Design the turning blade of a pair of pet nail scissors. Datum: pivot axis at x = y = 0, sliding face at z = 0, tip toward +x; the blade lies above z = 0.

- Job: shear claws up to 4 mm thick against the fixed blade, and carry the finger handle.
- Pivot: a 3.1 mm journal. A spring ring, 5.2 mm outside, presses on the outer face with 80 N.
- Fixed blade: its notch bottom is at (10.1, −1.9) and opens toward +y, 82° from x. Shut, the edges must overlap by 0.5 mm there. The turning blade opens anticlockwise, to 35° in use.
- Plastic handle: begins at x = −17.4, between y = −1 and −7.2, and widens to y = −17.9 at x = −47. It is 6.5 mm thick, centred on z = 0. Its finger opening begins at x = −48.5.
- Loads: 90 N across the handle at x = −60.3, reacted at the notch; 150 N pull along the handle.
- Rinsed and stored damp; must stay sharp.
- 200,000 a year.

The edge must stay sharp and the steel mustn't rust, so I take stainless 420, blanked from strip and hardened to about 53 HRC.

The narrow neck before the handle decides the section. At 1.8 mm thick and 4.1 mm wide it sees 90 × 45 / (1.8 × 4.1²/6) = 800 MPa, against a yield of about 1,400.

Inside the handle the tang widens to about 9.5 mm and ends at x = −47, 1.5 mm short of the finger opening. Plastic fills a 2.4 mm hole in it, and that plug takes the 150 N pull at 17 MPa in shear.

The pivot hole is 3.2 mm, for free turning on the journal.

The notch is blanked with a 2.4 mm bottom radius, which suits hardening, and 0.3 mm too shallow. A cone wheel then grinds a 36° bevel from the outer face, so the edge lies in the sliding plane. The notch is turned to face the fixed one squarely at 8° of opening, during the bite. The outer face's rim is rounded by 0.3 mm.

The model, in CadQuery:

```python
"""Upper blade."""

from math import cos, radians, sin, tan

import cadquery as cq

BLADE_T, BLADE_EDGE_R = 1.8, 0.3
PIVOT_HOLE = 3.2  # in the upper blade
UPPER_BLADE = [(-5.5, -3.2, 14), (13.4, -5.7, 0.5), (14.6, -3, 8), (15, -0.3, 1), (-2.2, 5.2, 17), (-16.2, -2, 14)]
UPPER_TANG = [(-47, -2.2, 2), (-47, -12.1, 2), (-18, -6.3, 30)]  # flares inside the handle
ANCHOR_D = 2.4
UPPER_ANCHOR = (-40, -6.5)
HEAD_LEAN = 12  # of the line from the pivot to the notches, toward the finger side
NOTCH_AT = 10.3  # from the pivot to the bottom of each notch
NOTCH_R, NOTCH_FLARE, NOTCH_MOUTH_R = 2.4, 32, 0.4  # the round-bottomed V that the die cuts
NOTCH_STOCK = 0.3  # by which the bevel deepens it
NOTCH_SKEW = 4  # so that the notches face each other as they bite
EDGE_ANGLE = 36
BEVEL_R, BEVEL_FLARE = 1.7, 18  # the bevel's foot, a round-bottomed V below the blade
BEVEL_TAPER = 30
EDGE_OVERLAP = 0.5  # at the notch bottoms when shut

X, Z = (1, 0, 0), (0, 0, 1)


def notch_place():
    """A frame on the cutting edge at the notch's bottom: y toward the blade's back, z toward its outer face."""
    lean = cq.Location((0, 0, 0), Z, -HEAD_LEAN)
    return lean * cq.Location((NOTCH_AT, -EDGE_OVERLAP / 2, 0), Z, -NOTCH_SKEW)


def bevel_place():
    """A frame at the middle of the bevel's foot, whose z is the wheel's axis."""
    return (
        notch_place()
        * cq.Location((0, 0, 0), X, EDGE_ANGLE)
        * cq.Location((0, -BLADE_T, 0), X, BEVEL_TAPER - 90)
        * cq.Location((0, -BEVEL_R, 0))
    )


def notched(outline, edge):
    """The outline with the notch in the side that follows corner number edge."""
    frame = cq.Plane(notch_place())
    a, b = (cq.Vector(*p[:2]) for p in outline[edge:edge + 2])
    apex = frame.toWorldCoords((0, NOTCH_R / sin(radians(NOTCH_FLARE)) - NOTCH_R - NOTCH_STOCK))
    notch = [(apex.x, apex.y, NOTCH_R)]
    for way in (-1, 1):
        flank = frame.xDir * (way * tan(radians(NOTCH_FLARE))) - frame.yDir
        mouth = a + (b - a) * ((apex - a).cross(flank).z / (b - a).cross(flank).z)
        notch.insert(0 if way < 0 else 2, (mouth.x, mouth.y, NOTCH_MOUTH_R))
    return outline[:edge + 1] + notch + outline[edge + 1:]


UPPER_OUTLINE = notched(UPPER_BLADE + UPPER_TANG, edge=0)


def rounded(outline):
    """The closed outline, each corner (x, y, radius) rounded to its own radius."""
    corners = [cq.Vector(x, y) for x, y, _ in outline]
    profile = cq.Workplane("XY")
    for i, corner in enumerate(corners):
        radius = outline[i][2]
        back = (corners[i - 1] - corner).normalized()
        ahead = (corners[(i + 1) % len(corners)] - corner).normalized()
        half = back.getAngle(ahead) / 2
        start = corner + back * (radius / tan(half))
        middle = corner + (back + ahead).normalized() * (radius / sin(half) - radius)
        end = corner + ahead * (radius / tan(half))
        profile = profile.lineTo(start.x, start.y) if i else profile.moveTo(start.x, start.y)
        profile = profile.threePointArc((middle.x, middle.y), (end.x, end.y))
    return profile.close()


def make_bevel():
    """The cutter that rises from the bevel's foot and widens."""
    flare = radians(BEVEL_FLARE)
    x, y = BEVEL_R * cos(flare), BEVEL_R * sin(flare)
    end_x, end_y = x + 2 * BEVEL_R * sin(flare), y - 2 * BEVEL_R * cos(flare)
    return (
        cq.Workplane(cq.Plane(bevel_place()))
        .moveTo(end_x, end_y)
        .lineTo(x, y)
        .threePointArc((0, BEVEL_R), (-x, y))
        .lineTo(-end_x, end_y)
        .close()
        .extrude(3 * BLADE_T, taper=-BEVEL_TAPER)
    )


def make_upper_blade():
    holes = (
        cq.Workplane("XY")
        .circle(PIVOT_HOLE / 2)
        .moveTo(*UPPER_ANCHOR)
        .circle(ANCHOR_D / 2)
        .extrude(BLADE_T)
    )
    return (
        rounded(UPPER_OUTLINE)
        .extrude(BLADE_T)
        .faces(">Z")
        .edges()
        .fillet(BLADE_EDGE_R)
        .cut(holes)
        .cut(make_bevel())
    )


result = make_upper_blade()
```
